Between a hot plate and its heat sink, both 126 by 108 mm and 3.5 mm apart, two edge-sealed thermoelectric modules do the pumping, and this gasket keeps damp air away from them. From the plate's centre, the modules are 40 mm square at (±28, 0); M3 screws cross the gap at (±54, ±14) and (0, ±14), 4 mm pins at (0, ±28), and pairs of thin sensor leads at (±28, -46.5). The sensor leads and the modules' own, all 1.6 mm thick, run out to the front edge across the sink. The plate reaches 105 °C and also runs below room temperature, when water condenses. We need 1,500 a year.

To keep moisture out, the gasket must fill the gap under pressure and take up no water itself. Closed-cell silicone sponge does both and stands 105 °C. I take it 5 mm thick, so the 3.5 mm gap squeezes it by 30%, and the leads simply press into it.

It is cut on a steel-rule die, which wants one thickness and no thin strips. The outline matches the plate. Each module gets a 41 mm window, 0.5 mm clear all round.

Pins, middle screws and sensor leads pass through 5 mm holes, as wide as the sponge is thick, with 5 mm left to the nearest edge.

At the end screws a round 5 mm hole would leave only a 3 mm strip beside the window. There I cut 10 by 4.5 mm slots that open into the window instead, with 6.7 mm of sponge left outside them. They also join the windows to the screws' 3.4 mm holes in the plate, which only the washers under the heads close. Damp air that creeps in there, or beside the round leads, is left to the modules' own edge seal.

The part in build123d (millimetres):

```python
"""Foam gasket. A closed frame with windows for the modules, and holes for screws, dowels and leads; the leads press into its underside."""

from build123d import *

PLATE = (126, 108)
PLATE_R = 4
DOWELS = [(0, -28), (0, 28)]
MODULE = 40
MODULE_X = 28
FOAM_T = 5
CUT_OUT_AT = (28, -32.5)
PROBE_AT = (-28, -32.5)
CHANNEL_Y = -36
LEAD_DROP_Y = -46.5
END_SCREWS, MIDDLE_SCREWS = [(x, y) for x in (-54, 54) for y in (-14, 14)], [(0, -14), (0, 14)]  # on both sides of each module
MODULES = [(-MODULE_X, 0), (MODULE_X, 0)]
CHANNELS = [(x, CHANNEL_Y) for x, _ in (PROBE_AT, CUT_OUT_AT)]

with BuildPart() as foam:
    with BuildSketch():
        RectangleRounded(*PLATE, PLATE_R)
        with Locations(*MODULES):
            Rectangle(MODULE + 1, MODULE + 1, mode=Mode.SUBTRACT)
        with Locations(*[(x * 0.95, y) for x, y in END_SCREWS]):
            SlotOverall(10, 4.5, mode=Mode.SUBTRACT)
        with Locations(*MIDDLE_SCREWS, *DOWELS, *[(x, LEAD_DROP_Y) for x, _ in CHANNELS]):
            Circle(FOAM_T / 2, mode=Mode.SUBTRACT)
    extrude(amount=FOAM_T / 2, both=True)

result = foam.part
```
